- Collects waste liquid under vacuum on a lab bench.
- Datum: the flat floor it stands on, z = 0.
- Stand: it drops loosely through a 159 mm round opening.
- Lid: thread 88 over the crests, pitch 4, two starts, engaging from z = 270 to 284. The lid's skirt, 100.4 across, ends at z = 265.
- Seal: a rubber bead of 73.5 mean diameter presses on the rim at z = 322.5.
- An inlet tube hangs down to z = 262. At least 3.5 L must fit below it.
- Opening at least 60 mm, for pouring and brushing.
- Load: full vacuum at worst, about 600 mbar in use. Lifted by hand at the neck, 47 N full.
- Steam at 121 °C for 20 minutes, lid loose.
- Blow moulds here open in two halves, with no moving base.
- 3,000 a year.

Full vacuum and steam together suggest PP with a heavy wall, extrusion blow moulded.

The body is 155 mm across, 2 mm clear of the opening all round, and holds 4 L at about z = 251, below the inlet tube. With a 4.5 mm wall, the short-cylinder buckling formula (E = 1,300 MPa, length 220) gives about 4 bar. Creep and uneven walls eat into that, so it needs a vacuum test.

Corners are round, 30 mm at the heel and 17 mm at the shoulder, so the parison stretches evenly. The neck is 78 mm outside and 69 inside, which centres the rim under the seal's bead. A bead of 102 mm below the lid gives the fingers an edge to lift by.

The base is the weak spot. A dome would lock in a two-part mould, so a shallow arch, 2 mm high and 50 wide, runs along the direction in which the halves open.

The part in CadQuery (millimetres):

```python
"""Bottle."""

import cadquery as cq

BOTTLE_D, BOTTLE_WALL, BOTTLE_HEEL, SHOULDER_Z, SHOULDER_R = 155, 4.5, 30, 252, 17
PUSH_UP, PUSH_UP_R = 2, 160                                 # an arch lifts the pinch-off, which bears 7 MPa at work and 12 at full vacuum
COLLAR_D, BEAD_D, BEAD_Z, NECK_D = 96, 102, 259, 78
NECK_THREAD = (88, 4)
THREAD_Z = (270, 284)
CAP_Z = 265
CAP_WALL = 3.5
CAP_EDGE = 63.5
CAP_LEDGE = CAP_EDGE - CAP_WALL
SEAL_T = 1.5
SEAL_BEAD, SEAL_SQUEEZE = 1.5, 0.5                          # a bead meets the middle of the rim: 140 N, from 4.3 N m on the cap
BOTTLE_H = CAP_Z + CAP_LEDGE - SEAL_T - SEAL_BEAD + SEAL_SQUEEZE


def bottle_shape(wall=0, extra=0):
    """The solid bottle, less a wall; extra carries the neck on past the rim."""
    body, neck, thread = BOTTLE_D / 2, NECK_D / 2, NECK_THREAD[0] / 2
    half = [(body, 0, BOTTLE_HEEL), (body, SHOULDER_Z - 3, SHOULDER_R), (COLLAR_D / 2, SHOULDER_Z, 2), (COLLAR_D / 2, BEAD_Z - 2.5),
            (BEAD_D / 2, BEAD_Z - 1.5, 0.8), (BEAD_D / 2, BEAD_Z + 0.5, 0.8), (neck, BEAD_Z + 2.5, 2), (neck, THREAD_Z[0] - 4), (thread, THREAD_Z[0]),
            (thread, THREAD_Z[1]), (neck, THREAD_Z[1] + 5), (neck, BOTTLE_H + extra)]
    points = half + [(-p[0], *p[1:]) for p in half[::-1]]

    face = cq.Face.makeFromWires(cq.Wire.makePolygon([cq.Vector(p[0], p[1], 0) for p in points], close=True))
    for p in points:
        if len(p) > 2:
            corner = min(face.Vertices(), key=lambda v: (v.Center() - cq.Vector(p[0], p[1], 0)).Length)
            face = face.fillet2D(p[2], [corner])
    outline = face.outerWire()
    if wall:
        outline = outline.offset2D(-wall, "arc")[0]

    profile = (
        cq.Sketch()
        .face(outline)
        .push([(-BOTTLE_D / 2, BOTTLE_H / 2)])
        .rect(BOTTLE_D, 2 * BOTTLE_H, mode="s")
        .reset()
    )
    arch = (                                                # the arch runs along the mould's pull
        cq.Workplane("YZ", origin=(0, 0, PUSH_UP - PUSH_UP_R))
        .circle(PUSH_UP_R + wall)
        .extrude(BOTTLE_D / 2, both=True)
    )
    return cq.Workplane("XZ").placeSketch(profile).revolve(360, (0, 0, 0), (0, 1, 0)).cut(arch)


# 4 L below the shoulder
bottle = bottle_shape().cut(bottle_shape(BOTTLE_WALL, 10))

result = bottle
```
